We need the barrel of a 10 mL hand pump for reagents. Its piston is ground borosilicate glass, 14.19 mm in diameter, and has no sealing ring: the gap itself must hold leakage of water below 10 µL in a two-second stroke at 0.44 bar.

Measured up from the floor on which the barrel stands:

- The socket's bore is 16.91 mm up to 4.4 mm; the barrel is pressed in.
- An O-ring of 17 mm inside diameter surrounds it between 5 and 7 mm.
- A jacket with a bore of 17.2 mm at its waist, at 54 mm, steadies it.
- A lid with a 15.2 mm hole closes the space at 101.6 mm.
- The piston's foot travels from 0 to 63.1 mm, and the piston enters from the top.

A blocked outlet raises the pressure to 4 bar. Expect 20% hydrochloric acid, ethanol and steam at 121 °C. Yearly need: 20,000.

With no ring on the piston, the bore is the seal. A 14.2 mm bore leaves 5 µm a side. At full lift 38 mm of piston is still inside, and πdh³Δp/12µL gives about 0.5 µL/s, or 1 µL in a stroke.

Borosilicate glass grows with the piston in steam, so the gap stays, and it stands the acid. The barrel is drawn as tube, annealed, ground outside and honed, then paired with a piston of its size class; this holds the gap without a tighter tolerance on either.

The outside is 17 mm, 0.09 mm tight in the socket. The 1.4 mm wall sees 0.4 × 14.2 / 2.8 = 2.0 MPa at 4 bar. A length of 101.4 mm leaves 0.2 mm under the lid, so the lid keeps the glass in without squeezing it. The foot has a slim outer chamfer, 0.4 by 0.8 mm, to enter socket and O-ring; the mouth has an inner one to lead in the piston.

The part in FreeCAD (millimetres):

```python
"""Cylinder. The floor on which it stands is at z = 42."""

import FreeCAD as App
import Part
from FreeCAD import Vector
from math import pi

WALL = 2
PLAY = 0.2
SOCKET_FLOOR = 42
BORE = 14.2
GLASS_D = 17
PER_ML = 1000 / (pi * BORE ** 2 / 4)
MOST_ML = 10
MARK_MOST = 65
MARK_ZERO = MARK_MOST + MOST_ML * PER_ML
STOP_UP = 9.5
STOP_RING_LOW = MARK_ZERO + STOP_UP
STOP_RING_H = 8
STOP_RING_TOP = STOP_RING_LOW + STOP_RING_H
JACKET_TOP = STOP_RING_TOP - WALL
GLASS_TOP = JACKET_TOP - PLAY


def spin(*corners):
    """Revolves a half section."""
    points = [Vector(r, 0, z) for r, z in corners]
    face = Part.Face(Part.makePolygon(points + points[:1]))
    return face.revolve(Vector(0, 0, 0), Vector(0, 0, 1), 360)


result = spin((BORE / 2, SOCKET_FLOOR), (GLASS_D / 2 - 0.4, SOCKET_FLOOR), (GLASS_D / 2, SOCKET_FLOOR + 0.8), (GLASS_D / 2, GLASS_TOP),
              (BORE / 2 + 0.3, GLASS_TOP), (BORE / 2, GLASS_TOP - 1))

Part.show(result)
```
